- Upper half of a side beam that carries two rotors of a toy quadcopter and folds down 85°. Open, its top leans in toward the body by 2.5°.
- Datum: floor midway between the beam's feet; x along the beam, y outward, z up.
- Motors 7 × 16, shafts up: x ±37, front faces z = 35.65, put in from below. One turns clockwise, one anticlockwise; assemblers must see which goes where. The propellers' blades carry two raised bars for clockwise, one for anticlockwise.
- Hinge pin: 1.5 mm, along x at y −15, z 25.4, between cheeks 8.5 apart. A stop faces down 1.4 above the pin's axis, from 2.3 outward of it.
- A spring nose 3.4 wide, directly over the pin and 1 mm above its axis, yields upward by 1.5 mm. It must hold the beam at both ends.
- Cover below: seam z 24 at the middle, 22 at x ±45.6; 1.4 × 5 screws at x ±15.7.
- Four motor leads and four lamp leads, each 0.6 mm thick, run inward past the hinge.
- Design load: 15 N up at one foot, x = 37.
- 200,000 a year.

The motors go in from below, so I mould an open shell in PA66 with 30% glass, 0.9 mm thick, with a pod at each end. Each can is pressed between three ribs 6.97 mm across, up to a lip that takes the thrust. One rib stands on a springy finger between two slots, which evens out the press.

The arm has to be stiff and still let the leads through. It is two webs, 1.9 × 4.8 mm, joined at the top by a 1.2 mm flange, with the leads beneath. The webs run on as ribs across the beam, and the root has R0.45. In ABS I would expect local yielding from 6 to 7 N on one foot, which misses the 15 N by more than half: ABS yields at about 42 MPa, and 15 N asks for 90 to 105. Hence the PA66 with 30% glass, which bears about 130 MPa even when moist, at worst 130 / 105 = 1.24 times what 15 N asks for. For that the glass must run along the webs, so the melt enters at the middle of the beam. The part weighs 3.6 g, 0.8 g more than in ABS. It is also three times as stiff, so the motor ribs stand at 6.97 mm, where ABS would need 6.91 for the same press. If the first cans sit loose, the ribs' grooves in the mould are cut deeper. 15 N still needs a drop test.

Across the webs and the gap between them runs a lobe, R0.8 and 1.7 mm from the pin. It passes under the spring's nose halfway through the fold. The pin runs in a 1.7 mm bore, where two slides meet. Two raised bars mark the clockwise end and one the other.

CAD program (build123d, mm):

```python
"""Beam top."""

import functools
import math
from bisect import bisect
from build123d import *

WALL, DRAFT, CORE_DRAFT, RIB_DRAFT, SHUT_DRAFT = 0.9, 1.5, 0.7, 0.55, 3.5  # a moulding in PA66 with 30% glass; steel shuts on steel at SHUT_DRAFT
INSIDE_R, RIB_R = WALL / 2, 0.25  # inside corners between walls, and at the roots of small ribs
UP = (Align.CENTER, Align.CENTER, Align.MIN)
SIDES = (1, -1)
SCREW_D = 1.4
PILOT_D = 1.1
BOSS_D = 3
ROTOR_X = 37
CANT = 2.5
BEAM_END, BEAM_SEAM, BEAM_ARCH, BEAM_FULL, BEAM_DRAFT, END_DRAFT, END_ROUND = 45.6, 24, 2, 3.2, 3, 8, 0.8
BEAM_ROWS = [(0, 5.8, 30.1, 19), (10, 5.8, 30.1, 18.9), (20, 6.1, 29.9, 18.5), (28, 6.7, 29, 18), (36, 7.1, 27.6, 17.7), (41, 6.3, 26.9, 18), (47, 3.4, 25.9, 19)]  # x, half width, top, bottom
POD_TOP, POD_DISH, POD_LIP, POD_HOLE_D = 37, 0.35, 1, 6
POD_ROWS = [(24, 6.3, 22), (28, 6.2, 21.4), (30, 6.15, 18.8), (31.5, 6.1, 14), (33, 6.05, 11), (35, 6, 8.5), (POD_TOP, 5.9, 6.8)]  # z, radius, length of the fairing
SLOT_ANGLE, SLOT_WIDE, SLOT_FOOT = 51, 4.2, 30
GRIP_ANGLES, GRIP_FOOT = (0, 115, -115), 27.5  # ribs that hold the motor
SADDLE_TOP = 30.7
SADDLE_WALL = 1.05
NECK_IN = -8.4
NECK_HALF = 6.6
SADDLE_PLAN = [(NECK_HALF, NECK_IN), (7.2, -5), (9, -1.2), (13.4, 3.3)]
BEAM_SCREW_X, BEAM_BOSS_Z, DIMPLE_D = 15.7, 23.2, 1.6
LEAD_GRIP = 1.1
MOTOR_LEAD_Z = 26.5
RIB_PRESS = 0.03  # on the diameter; a third of what ABS would need, which is a third as stiff
PIN_D = 1.5
PIN_Y = -15
PIN_Z = 25.4
PIN_PLAY = 0.2
KNUCKLE_HALF = 4.1
EAR_R = 1.9
HUB_R = 1.5
ARM_STOP, ARM_DEEP, ARM_FLANGE, CHANNEL_HALF, LAND_IN = 1.4, 4.8, 1.2, 2.2, 2.3  # the arm's top lies ARM_STOP over the pin and meets the stop from LAND_IN outward
ARM_FOOT, ARM_ROOT = PIN_Z + ARM_STOP - ARM_DEEP, NECK_IN + 0.6
CROSS_RIB, CROSS_RIB_THICK = [(-6.5, ARM_FOOT), (-2, 25.5), (6, 28.5)], 1.15  # y, z of its lower edge; thickness at its root
LOBE_ARM, LOBE_R, LOBE_LEAN = 1.7, 0.8, 43
LOBE = (PIN_Y - LOBE_ARM * math.sin(math.radians(LOBE_LEAN - CANT)), PIN_Z + LOBE_ARM * math.cos(math.radians(LOBE_LEAN - CANT)))
MOTOR_D = 7
MOTOR_TOP = POD_TOP - POD_DISH - POD_LIP
MARK_PITCH = 1.6
MARK_WIDE = 0.8
MARKS = {"CW": 2, "CCW": 1}
END_MARK = (43, 44.4, 26.7)  # from x, to x, top


def tan(angle):
    return math.tan(math.radians(angle))


def through(rows, x):
    """The row at x, on curves that pass through the given rows and never overshoot them."""
    rates = [[(v - u) / (b[0] - a[0]) for u, v in zip(a, b)] for a, b in zip(rows, rows[1:])]
    slopes = [rates[0], *([2 * p * q / (p + q) if p * q > 0 else 0 for p, q in zip(a, b)] for a, b in zip(rates, rates[1:])), rates[-1]]
    k = min(max(bisect([r[0] for r in rows], x) - 1, 0), len(rows) - 2)
    h = rows[k + 1][0] - rows[k][0]
    t = (x - rows[k][0]) / h
    return [(1 + 2 * t) * (1 - t) ** 2 * a + t * (1 - t) ** 2 * h * p + t * t * (3 - 2 * t) * b + t * t * (t - 1) * h * q
            for a, b, p, q in zip(rows[k], rows[k + 1], slopes[k], slopes[k + 1])]


def sloped(rows, x, column, inset):
    """How far a column of the rows moves at x, under a wall of that thickness."""
    return inset * math.hypot(1, (through(rows, x + 0.1)[column] - through(rows, x - 0.1)[column]) / 0.2)


def outline(points, inset=0, corner=0):
    """A polygon, drawn anticlockwise."""
    area = sum(a[0] * b[1] - a[1] * b[0] for a, b in zip(points, [*points[1:], points[0]]))
    with BuildSketch() as sketch:
        Polygon(*(points if area > 0 else points[::-1]), align=None)
        if inset:
            offset(amount=-inset, kind=Kind.INTERSECTION)
        if corner:
            fillet(sketch.vertices(), corner)
    return sketch.sketch


def panel(x0, x1, half, inset=0, corner=0):
    return outline([(x0, -half), (x1, -half), (x1, half), (x0, half)], inset, corner)


def prism(plan, z0, z1, draft=DRAFT):
    """The plan at z0, narrowing toward z1."""
    with BuildPart() as post:
        extrude(Plane.XY.offset(z0) * plan, abs(z1 - z0), dir=(0, 0, 1), taper=draft)
        if z1 < z0:
            mirror(about=Plane.XY.offset(z0), mode=Mode.REPLACE)
    return post.part


def across(profile, plane, half):
    """A profile on Plane.XZ or Plane.YZ, drawn out to both sides."""
    with BuildPart() as bar:
        extrude(plane * profile, half, both=True)
    return bar.part


def turned(points):
    """Points (radius, z), closed along the axis and turned about z."""
    with BuildPart() as ring:
        revolve(Plane.XZ * outline([(0, points[0][1]), *points, (0, points[-1][1])]), Axis.Z)
    return ring.part


def rooted(body, features, radius, mode=Mode.ADD, above=0):
    """The body with those features, rounded where they meet it above that height. Cut from a shell's room, they leave ribs with round roots."""
    with BuildPart() as p:
        add(body)
        add(features, mode=mode)
        fillet([e for e in p.edges(Select.NEW) if (e @ 0.5).Z > above], radius)
    return p.part


def post(d, tip, root, lead=0):
    """A boss or core pin, d across at its tip and thicker toward its root; lead chamfers the tip."""
    way = math.copysign(lead, root - tip)
    return turned([*([(d / 2 - lead, tip)] if lead else []), (d / 2, tip + way), (d / 2 + abs(root - tip) * tan(CORE_DRAFT), root)])


def pilot(mouth, deep):
    """The hole that a screw taps from below, with its lead-in."""
    return turned([(SCREW_D / 2 + 0.05, mouth), (PILOT_D / 2 + 0.03, mouth + 0.3), (PILOT_D / 2 - 0.03, mouth + deep)])


def along_x(y, z, points):
    """Points (radius, x), turned about a line along x."""
    return Location((0, y, z), (0, 90, 0)) * turned(points)


def seam_z(x):
    return BEAM_SEAM - BEAM_ARCH * (x / BEAM_END) ** 2


def beyond_seam(side):
    """All that lies above (1) or below (-1) the beam's arched seam."""
    with BuildSketch() as profile:
        with BuildLine():
            Bezier((-80, seam_z(80)), (0, 2 * BEAM_SEAM - seam_z(80)), (80, seam_z(80)))
            Polyline((80, seam_z(80)), (80, side * 80), (-80, side * 80), (-80, seam_z(80)))
        make_face()
    return across(profile.sketch, Plane.XZ, 60)


def bar(side, inset):
    """The waisted bar above (1) or below (-1) the seam; it runs on a little past it."""
    wires, turns = [], [math.radians(a) for a in (0, 3.5, 13, 29, 49, 71, 85)]
    for k in range(-16, 17):
        x = k * BEAM_ROWS[-1][0] / 16
        row, base = through(BEAM_ROWS, abs(x)), seam_z(x) - side * (0.3 + inset / 3)
        half, high = row[1] - sloped(BEAM_ROWS, abs(x), 1, inset), row[2 if side > 0 else 3] - side * inset - base
        rise = [math.sin(t) ** (2 / BEAM_FULL) for t in turns]
        quarter = [((half - tan(BEAM_DRAFT) * abs(high) * r) * math.cos(t) ** (2 / BEAM_FULL), base + high * r) for t, r in zip(turns, rise)]
        points = [Vector(x, y, z) for y, z in (*quarter, *((-y, z) for y, z in quarter[::-1]))]
        steps = [0, 1, 2.2, 3.5, 4.9, 6.5, 8]
        wires.append(Wire([Edge.make_spline(points, parameters=[*steps, *(18.3 - s for s in steps[::-1])]), Edge.make_line(points[-1], points[0])]))
    with BuildSketch() as ends:
        SlotCenterToCenter(2 * ROTOR_X, 2 * (BEAM_END - ROTOR_X - inset + 3 * tan(END_DRAFT)))
    with BuildPart() as body:
        add(Solid.make_loft(wires))
        add(prism(ends.sketch, seam_z(BEAM_END) - 3 * side, seam_z(BEAM_END) + 10 * side, END_DRAFT), mode=Mode.INTERSECT)
        fillet([e for f in body.faces().filter_by(GeomType.CONE) for e in f.edges() if side * ((e @ 0.5).Z - seam_z(BEAM_END)) > 1.5], INSIDE_R if inset else END_ROUND)
    return body.part


def pod(inset):
    """The motor sleeve at x = ROTOR_X, with the fairing that runs from it into the bar."""
    wires, low, high = [], POD_ROWS[0][0] - inset / 2, POD_TOP - (POD_DISH + POD_LIP) * inset / WALL
    for k in range(11):
        z = low + (high - low) * k / 10
        _, radius, length = through(POD_ROWS, z)
        radius, length = radius - inset, length - inset * math.hypot(1, 3.4 * (POD_TOP + 1 - z) / 8) if z > 30 else length - inset * math.hypot(1, 3.4)
        turns = [math.radians(a) for a in range(-180, 180, 18)]
        points = [(ROTOR_X + radius * math.cos(t) - (length - radius) * max(-math.cos(t), 0) ** 3, radius * math.sin(t), z) for t in turns]
        wires.append(Wire([Edge.make_spline(points, periodic=True, parameters=list(range(21)))]))
    with BuildPart() as sleeve:
        add(Solid.make_loft(wires))
        if inset == WALL:
            fillet(sleeve.faces().sort_by(Axis.Z)[-1].edges(), INSIDE_R)
    return sleeve.part


def saddle(inset):
    """The band over the middle of the bar, which runs inward as the neck."""
    top = SADDLE_TOP - SADDLE_WALL * inset / WALL
    with BuildSketch() as profile:
        with BuildLine():
            ThreePointArc((-10, top - 1.5), (-2.5, top), (5, top - 1.1))
            Polyline((5, top - 1.1), (5, 20), (-10, 20), (-10, top - 1.5))
        make_face()
    with BuildPart() as body:
        add(prism(outline([*SADDLE_PLAN, *((-x, y) for x, y in SADDLE_PLAN[::-1])], inset), BEAM_SEAM - 0.8, 33))
        add(across(profile.sketch, Plane.YZ, 20), mode=Mode.INTERSECT)
    return body.part


@functools.cache
def beam_top_skin(inset):
    with BuildPart() as skin:
        add(rooted(bar(1, inset), [pod(inset), pod(inset).rotate(Axis.Z, 180)], INSIDE_R + inset))
        add(saddle(inset))
    return skin.part


def at_rotors(*tools):
    """Each tool, drawn about z, at both ends of the beam."""
    return [Rot(0, 0, turn) * Pos(ROTOR_X, 0) * tool for turn in (0, 180) for tool in tools]


def pod_openings():
    """Two slots that leave a springy finger at the end of the sleeve, the dish and the hole for the shaft."""
    with BuildSketch() as mouth:
        with BuildLine():
            ThreePointArc((-SLOT_WIDE / 2, SLOT_FOOT + 1.8), (0, SLOT_FOOT), (SLOT_WIDE / 2, SLOT_FOOT + 1.8))
            Polyline((SLOT_WIDE / 2, SLOT_FOOT + 1.8), (SLOT_WIDE / 2 + 0.3, 39), (-SLOT_WIDE / 2 - 0.3, 39), (-SLOT_WIDE / 2, SLOT_FOOT + 1.8))
        make_face()
    slot = across(mouth.sketch, Plane.YZ, 8) & across(outline([(4.2, SLOT_FOOT - 1), (7.5, SLOT_FOOT - 1), (7.5, 40), (0.6, 40)]), Plane.XZ, 5)
    dish = turned([(POD_HOLE_D / 2, MOTOR_TOP), (POD_HOLE_D / 2, POD_TOP - POD_DISH), (4.4, POD_TOP - POD_DISH), (5.6, POD_TOP + POD_DISH)])
    return at_rotors(dish, *(Rot(0, 0, s * SLOT_ANGLE) * slot for s in SIDES))


def webs(profile):
    """A profile (y, z) on the plan of the arm's two webs, which thin out where they enter the beam."""
    inner, outer = CHANNEL_HALF - 0.04, KNUCKLE_HALF + 0.04
    plan = outline([(inner, PIN_Y - 3), (outer, PIN_Y - 3), (outer, NECK_IN + WALL), (inner + CROSS_RIB_THICK, NECK_IN + 4), (inner + CROSS_RIB_THICK, 7), (inner, 7)])
    web = across(profile, Plane.YZ, 5) & prism(plan, SADDLE_TOP + 0.3, ARM_FOOT - 1, RIB_DRAFT)
    return [web, web.mirror(Plane.YZ)]


def cross_ribs():
    """The webs run on as ribs across the beam."""
    return webs(outline([(ARM_ROOT, ARM_FOOT), *CROSS_RIB, (CROSS_RIB[-1][0], SADDLE_TOP), (ARM_ROOT, SADDLE_TOP)]))


def knuckle():
    """Two deep webs, which ride on the pin; between them a flange and a half hub. The lobe runs across webs and hub."""
    top, root, lean = PIN_Z + ARM_STOP, ARM_ROOT, math.radians(LOBE_LEAN - CANT)
    with BuildSketch() as ear:
        add(outline([(PIN_Y - EAR_R, PIN_Z), (PIN_Y - 0.55 * EAR_R, PIN_Z - 0.83 * EAR_R), (PIN_Y + 1.7, ARM_FOOT), (root, ARM_FOOT), (root, top),
                     (PIN_Y + EAR_R, top), (PIN_Y + 1, PIN_Z + EAR_R), (LOBE[0], PIN_Z + EAR_R), (LOBE[0] - LOBE_R, LOBE[1])]))
        with Locations((PIN_Y, PIN_Z)):
            Circle(EAR_R)
        with Locations(LOBE):
            Circle(LOBE_R)
    with BuildSketch() as middle:
        flank = (LOBE[0] + LOBE_R * math.cos(lean), LOBE[1] + LOBE_R * math.sin(lean))
        add(outline([(PIN_Y - HUB_R, PIN_Z), (PIN_Y + HUB_R, PIN_Z), (PIN_Y + LAND_IN, top - ARM_FLANGE), (root, top - ARM_FLANGE), (root, top), (flank[0] + 0.5, top), flank, (PIN_Y - HUB_R, LOBE[1])]))
        with Locations(LOBE):
            Circle(LOBE_R)
    heels = webs(outline([(root, ARM_FOOT), *CROSS_RIB[:2], (CROSS_RIB[1][0], top), (root, top)]))
    return [*webs(ear.sketch), *heels, across(middle.sketch, Plane.YZ, CHANNEL_HALF + 0.3)]


def neck_tie():
    """The bar's wall runs on through the neck."""
    return Pos(0, WALL / 2 - BEAM_ROWS[0][1]) * prism(panel(-NECK_HALF, NECK_HALF, CROSS_RIB_THICK / 2), SADDLE_TOP - WALL + 0.2, BEAM_SEAM, RIB_DRAFT)


def lead_way():
    """The opening in the neck, under the arm's flange."""
    return prism(outline([(s * (CHANNEL_HALF + 0.5), y) for s, y in ((-1, PIN_Y + 3), (1, PIN_Y + 3), (1, -6), (-1, -6))]), ARM_FOOT, PIN_Z + ARM_STOP - ARM_FLANGE + 0.3)


def lead_ribs(boss, tip, root):
    """A rib beside each screw boss of that radius, with a lead-in at its tip."""
    edge, way = -boss - LEAD_GRIP, math.copysign(1, root - tip)
    rib = across(outline([(edge - 0.5, tip), (edge - 0.02, tip + way * 0.5), (edge + 0.05, root), (-8, root), (-8, tip)]), Plane.YZ, 1)
    return [Pos(s * BEAM_SCREW_X, 0) * (rib & prism(panel(-0.5, 0.5, 9), tip, root, -RIB_DRAFT)) for s in SIDES]


def end_marks():
    """As many bars on each end of the beam as on the blades that belong there."""
    x0, x1, top = END_MARK
    mark = prism(panel(x0, x1, MARK_WIDE / 2 + 0.05), top - 1, top, SHUT_DRAFT)
    return [Rot(0, 0, turn) * Pos(0, (k - (MARKS[hand] - 1) / 2) * MARK_PITCH) * mark for turn, hand in ((0, "CW"), (180, "CCW")) for k in range(MARKS[hand])]


def beam_pilots():
    return [Pos(s * BEAM_SCREW_X, 0) * pilot(BEAM_BOSS_Z, 5.2) for s in SIDES]


def knuckle_bore(way):
    return along_x(PIN_Y, PIN_Z, [((PIN_D + PIN_PLAY) / 2, 0), ((PIN_D + PIN_PLAY) / 2, way * (KNUCKLE_HALF - 0.3)), (PIN_D / 2 + 0.4, way * KNUCKLE_HALF), (PIN_D / 2 + 0.45, way * (KNUCKLE_HALF + 2))])


bore, wall = (MOTOR_D - RIB_PRESS) / 2, POD_ROWS[0][1] + 0.7
grip = across(outline([(bore, MOTOR_TOP + 0.3), (bore, GRIP_FOOT + 1), (bore + 0.5, GRIP_FOOT), (wall, GRIP_FOOT), (wall, MOTOR_TOP + 0.3)]), Plane.XZ, 1)
grip &= prism(panel(0, 8, WALL / 2 + 0.18), MOTOR_TOP + 1, GRIP_FOOT - 2, CORE_DRAFT)
ribs = [*at_rotors(*(Rot(0, 0, a) * grip for a in GRIP_ANGLES)), *cross_ribs()]
room = rooted(beam_top_skin(WALL), ribs, RIB_R, Mode.SUBTRACT, BEAM_SEAM) - lead_ribs(BOSS_D / 2 + 0.05, MOTOR_LEAD_Z - 1.2, SADDLE_TOP)
with BuildPart() as p:
    add([beam_top_skin(0), *end_marks()])
    add(room, mode=Mode.SUBTRACT)
    add(beyond_seam(-1), mode=Mode.SUBTRACT)
    with Locations(*((s * BEAM_SCREW_X, 0) for s in SIDES)):
        add(post(BOSS_D, BEAM_BOSS_Z, 29.5, 0.3))
    fillet(p.edges(Select.NEW), INSIDE_R)
    add(lead_way(), mode=Mode.SUBTRACT)
    add(knuckle())
    neck = p.edges().filter_by_position(Axis.Y, NECK_IN, NECK_IN + 0.2).filter_by_position(Axis.X, -KNUCKLE_HALF - 0.1, KNUCKLE_HALF + 0.1)
    fillet(neck.filter_by_position(Axis.Z, BEAM_SEAM + 1, PIN_Z + ARM_STOP + 0.1), INSIDE_R)  # the arm's root
    add(neck_tie())
    add([*beam_pilots(), knuckle_bore(1), knuckle_bore(-1)], mode=Mode.SUBTRACT)
    for tool in pod_openings():
        add(tool, mode=Mode.SUBTRACT)
    with Locations(*((s * BEAM_SCREW_X, 0, 29.75) for s in SIDES)):
        Cone(DIMPLE_D / 2 - 0.2, DIMPLE_D / 2 + 0.2, 0.6, align=UP, mode=Mode.SUBTRACT)

result = p.part
```
